A small robot's link track is driven by two toothed discs on one hub, and this is the disc nearer the frame. From the hub's axis, the track's pins run on a radius of 25.52 mm, 19 to a turn at 8.4 mm pitch. Each link presents a lug 4.4 mm long whose rounded underside reaches 1.5 mm inside the pin line. Parts of the link pass over the partner disc's teeth at a radius of 26.9 mm.

The hub is 12 mm in diameter with a flat 5 mm from its axis. Three M3 spacers on a 21 mm circle join the disc to its partner, whose teeth must have the same shape and stand in line with these. A jammed track pulls 37 N, and the motor then gives 0.93 N m. The yearly quantity is 4,000, for dry indoor use.

With 19 gullets, three windows and a keyed bore in one flat outline, stamping suits this disc: 2 mm 5052-H32, small holes first, then bore, windows and teeth at the second stroke.

The gullets have a 2.9 mm radius and a root 0.04 mm below the lugs, so the lugs seat with the pins on their circle. The tips end at 26.5 mm, which keeps the partner's 0.4 mm short of the passing links, and are rounded by 1.2 mm to enter cleanly. If one tooth takes the whole 37 N, its section at the pin circle, 3.4 × 2 mm, sees 5.4 MPa in shear.

The bore is 12.2 mm with a flat 5.1 mm from the axis, so the hub turns the disc positively. The screw holes are a close 3.2 mm. As 19 does not divide by three, the partner's teeth line up in only one of three positions; a 3 mm hole on one spoke marks it.

The model, in CadQuery:

```python
"""Inner sprocket."""

import math
import cadquery as cq

M3_CLOSE = 3.2
PITCH = 8.4
KNUCKLE_R = 1.5
DISC_T = 2
SPROCKET_PCD = 21
SPROCKET_WINDOW = (11.5, 19, 62)
TEETH, SPROCKET_D, GULLET_R, TOOTH_ROUND = 19, 53, 2.9, 1.2
GULLET_PLAY = 0.04  # the lugs seat in the gullets with the pins on the pitch circle, and the partner's teeth stay clear of the link parts that pass over them
SPOKES, WINDOW_CORNER, LOCATING_HOLE, LOCATING_AT = 3, 1.2, 3, 18.5
HUB_D = 12
HUB_SLIP = 0.2
HUB_FLAT = 5  # from the axis; keys the inner disc
PITCH_R = PITCH / 2 / math.sin(math.pi / TEETH)
GULLET_AT = PITCH_R - KNUCKLE_R - GULLET_PLAY + GULLET_R


def sector(inner, outer, degrees):
    """A piece of a ring, about +x."""
    half = math.radians(degrees / 2)
    c, s = math.cos(half), math.sin(half)
    return (
        cq.Workplane("XY")
        .moveTo(inner * c, -inner * s)
        .lineTo(outer * c, -outer * s)
        .threePointArc((outer, 0), (outer * c, outer * s))
        .lineTo(inner * c, inner * s)
        .threePointArc((inner, 0), (inner * c, -inner * s))
        .close()
        .extrude(DISC_T)
    )


def disc_openings(pcd, screw_hole, window):
    """Three screw holes on the spokes, three windows between them, and the locating hole on the first spoke."""
    one = sector(*window).edges("|Z").fillet(WINDOW_CORNER)
    openings = cq.Workplane("XY").polarArray(pcd / 2, 0, 360, SPOKES).circle(screw_hole / 2).extrude(DISC_T)
    for i in range(SPOKES):
        openings = openings.union(one.rotate((0, 0, 0), (0, 0, 1), (180 + 360 * i) / SPOKES))
    locating = cq.Workplane("XY").center(LOCATING_AT, 0).circle(LOCATING_HOLE / 2).extrude(DISC_T)
    return openings.union(locating)


def sprocket_blank():
    gullets = cq.Workplane("XY")
    blank = (
        cq.Workplane("XY")
        .circle(SPROCKET_D / 2)
        .extrude(DISC_T)
        .polarArray(GULLET_AT, 0, 360, TEETH)
        .circle(GULLET_R)
        .cutBlind(DISC_T)
        .edges("|Z")
        .edges()
        .filter(lambda e: math.hypot(e.Center().x, e.Center().y) > PITCH_R)
        .fillet(TOOTH_ROUND)
    )
    return blank.cut(disc_openings(SPROCKET_PCD, M3_CLOSE, SPROCKET_WINDOW))


bore_r = (HUB_D + HUB_SLIP) / 2
flat_x = -HUB_FLAT - HUB_SLIP / 2
flat_y = math.sqrt(bore_r**2 - flat_x**2)
bore = (
    cq.Workplane("XY")
    .moveTo(flat_x, -flat_y)
    .threePointArc((bore_r, 0), (flat_x, flat_y))
    .close()
    .extrude(DISC_T)
)

result = sprocket_blank().cut(bore)
```
